- Two of these hold a 28 kg battery down in a mobile robot that may tip over.
- Datum: the battery's base, at its middle crosswise. The battery is 320 mm wide and 280 mm high.
- Foam strips 30 mm wide and 5 mm thick line the strap on both sides and on top, and should be squeezed to 3.5 mm.
- The battery stands on bearers level with its base. They have M6 threads 180 mm either side of the middle.
- Bearers already stop the battery moving lengthwise.
- The battery's plus and minus cables cross over one of the straps, ahead of the main fuse. Their undersides are 9 mm above the battery's top.
- Load: four times the battery's weight upward, 1.1 kN, shared by both straps.
- Inside a sealed hull, fitted from above.
- Quantity: 120 a year.

The strap is a hoop with two feet. Its inside is the battery plus squeezed foam: 320 + 2 × 3.5 = 327 mm wide and 283.5 mm high. When the feet are tight on the bearers, the foam has its set squeeze and the fitter has nothing to judge.

I take 304 stainless, 3 mm thick and 36 mm wide, so it covers the 30 mm foam. Each leg carries 275 N. The foot is the weak place: 275 N at 15 mm from screw to leg gives 4,125 N mm. This peaks at the screw, where the 7.5 mm hole leaves 28.5 mm of width and a section of 42.75 mm³: 96 MPa, under half of 304's yield strength of 205 MPa. The long top strip is flexible, but the stiff battery then bears near the bends, where the legs take over.

The blank is laser cut and folded four times to a 4 mm inside radius. The feet turn outward, where a key reaches them from above. Their holes are 7.5 mm for M6, since four bends add up their errors. Stainless needs no coating.

The top strip lies only 2.5 mm below the two battery cables. Sharp laser-cut edges could chafe a cable there and short the battery with no fuse between. All edges are therefore broken 0.3 mm on the flat blank, except round the holes, which the screw heads cover.

CAD program (FreeCAD, mm):

```python
"""Battery strap."""

import math
import FreeCAD as App
import Part
from FreeCAD import Vector


def sin(a):
    return math.sin(math.radians(a))


def cos(a):
    return math.cos(math.radians(a))


def polar(r, a, about=(0, 0)):
    return (about[0] + r * cos(a), about[1] + r * sin(a))


def heading(p, q):
    return math.degrees(math.atan2(q[1] - p[1], q[0] - p[0]))


def turns(line):
    """The angle by which a line of corners turns to the left at each inner corner."""
    return [(heading(q, r) - heading(p, q) + 180) % 360 - 180 for p, q, r in zip(line, line[1:], line[2:])]


def beside(line, d):
    """The same line, d further to its left."""
    ways = [heading(*line[:2])] + [heading(p, q) for p, q in zip(line, line[1:])]
    return [polar(d / cos(t / 2), w + t / 2 + 90, p) for p, w, t in zip(line, ways, [0, *turns(line), 0])]


def both_ends(half):
    """A row of points and its mirror image in x, as one row."""
    return [*half, *[(-x, z) for x, z in reversed(half) if x]]


BATTERY = (290, 320, 280)
STRAP_SCREW_U = 180
PAD_SET = 3.5
EDGE_BREAK = 0.3  # the battery's cables cross the strap
STRAP = both_ends([(-192, 0), (-BATTERY[1] / 2 - PAD_SET, 0), (-BATTERY[1] / 2 - PAD_SET, BATTERY[2] + PAD_SET)])
STRAP_T, STRAP_R, STRAP_WIDTH = 3, 4, 36


def rounded(line, radii, y):
    """The edges along a line of corners in x and z, with its inner corners rounded."""
    edges = []
    start = Vector(line[0][0], y, line[0][1])
    for p, q, a, r in zip(line, line[1:], turns(line), radii):
        way = heading(p, q)
        d = r * math.tan(math.radians(abs(a) / 2))
        inward = way + a / 2 + math.copysign(90, a)
        first, middle, last = [
            Vector(x, y, z)
            for x, z in (polar(-d, way, q), polar(r / cos(a / 2) - r, inward, q), polar(d, way + a, q))
        ]
        edges.append(Part.LineSegment(start, first).toShape())
        edges.append(Part.Arc(first, middle, last).toShape())
        start = last
    edges.append(Part.LineSegment(start, Vector(line[-1][0], y, line[-1][1])).toShape())
    return edges


def sheet_section(line, t, r, y):
    inner = beside(line, t)
    outer_edges = rounded(line, [r + t * (a > 0) for a in turns(line)], y)
    inner_edges = rounded(inner, [r + t * (a < 0) for a in turns(line)], y)
    start, end = [
        Part.LineSegment(Vector(p[0], y, p[1]), Vector(q[0], y, q[1])).toShape()
        for p, q in ((inner[0], line[0]), (line[-1], inner[-1]))
    ]
    return Part.Face(Part.Wire([*outer_edges, end, *reversed(inner_edges), start]))


strap = sheet_section(STRAP, STRAP_T, STRAP_R, -STRAP_WIDTH / 2).extrude(Vector(0, STRAP_WIDTH, 0))
sides_and_ends = [
    e
    for e in strap.Edges
    if abs(abs(e.CenterOfMass.y) - STRAP_WIDTH / 2) < 0.001 or abs(abs(e.CenterOfMass.x) - STRAP[-1][0]) < 0.001
]
strap = strap.makeChamfer(EDGE_BREAK, sides_and_ends)
for x in (-STRAP_SCREW_U, STRAP_SCREW_U):
    strap = strap.cut(Part.makeCylinder(7.5 / 2, STRAP_T + 2, Vector(x, 0, -1)))

result = strap
Part.show(result)
```
